- Lets a fitter shift a valve by hand: pressed with a rod from outside, it pushes the solenoid's armature inward.
- Datum: inner face of the end plug, outward positive.
- Plug: 6 mm bore out to 20.7; recess 10.5 across and 2 deep at the inner end; a lead-in from there to 2.9.
- Armature: its back is at −4 at rest, with a 7.5 mm hole in the middle. Total travel inward is 7 mm.
- A spring 7 mm across presses on the inner end with 9 N.
- Oil at 210 bar inside, air and dirt outside. It must stay tight over the whole travel and can't be allowed to blow out.
- It must not be pressed by accident.
- 40,000 a year.

Oil pressure pushes this part outward with 21 × 28.3 = 594 N, so a head of 10 x 2 mm on the inside holds it. The same head spans the armature's 7.5 mm hole and takes the spring.

It is turned from C360 brass, which cuts quickly and slides well in a steel plug. The shank is 5.95 mm in the 6 mm bore.

The seal groove is 3.5 mm across and runs from 13.95 to 17.05. It holds an O-ring 3.5 x 1.5, squeezed by 17%, with a 1 mm back-up ring on the air side. Pressed in by 7 mm, the groove starts at 6.95, still well inside the plain bore. The core at the groove carries about 41 MPa from the pressure on the seal.

The length of 20 leaves the outer end 0.7 mm below the plug's face, out of reach of a stray knock.

The model, in FreeCAD:

```python
"""Override plunger."""

import FreeCAD as App
import Part
from FreeCAD import Vector

CHAMFER = 0.5
PLUNGER_D = 5.95
PLUNGER_L = 20
HEAD_D = 10
HEAD_T = 2
SEAL_GROOVE_D, SEAL_GROOVE_W, SEAL_Z, BACKUP_T = 3.5, 2.1, 15, 1


def ring(outside, bore, length):
    return Part.makeCylinder(outside / 2, length).cut(Part.makeCylinder(bore / 2, length))


def rod(d, length, edge):
    solid = Part.makeCylinder(d / 2, length)
    return solid.makeChamfer(edge, [e for e in solid.Edges if isinstance(e.Curve, Part.Circle)])


plunger = rod(PLUNGER_D, PLUNGER_L, CHAMFER)
plunger = plunger.fuse(Part.makeCylinder(HEAD_D / 2, HEAD_T)).removeSplitter()
groove = ring(HEAD_D, SEAL_GROOVE_D, SEAL_GROOVE_W + BACKUP_T)
plunger = plunger.cut(groove.translated(Vector(0, 0, SEAL_Z - SEAL_GROOVE_W / 2)))

result = plunger
Part.show(result)
```
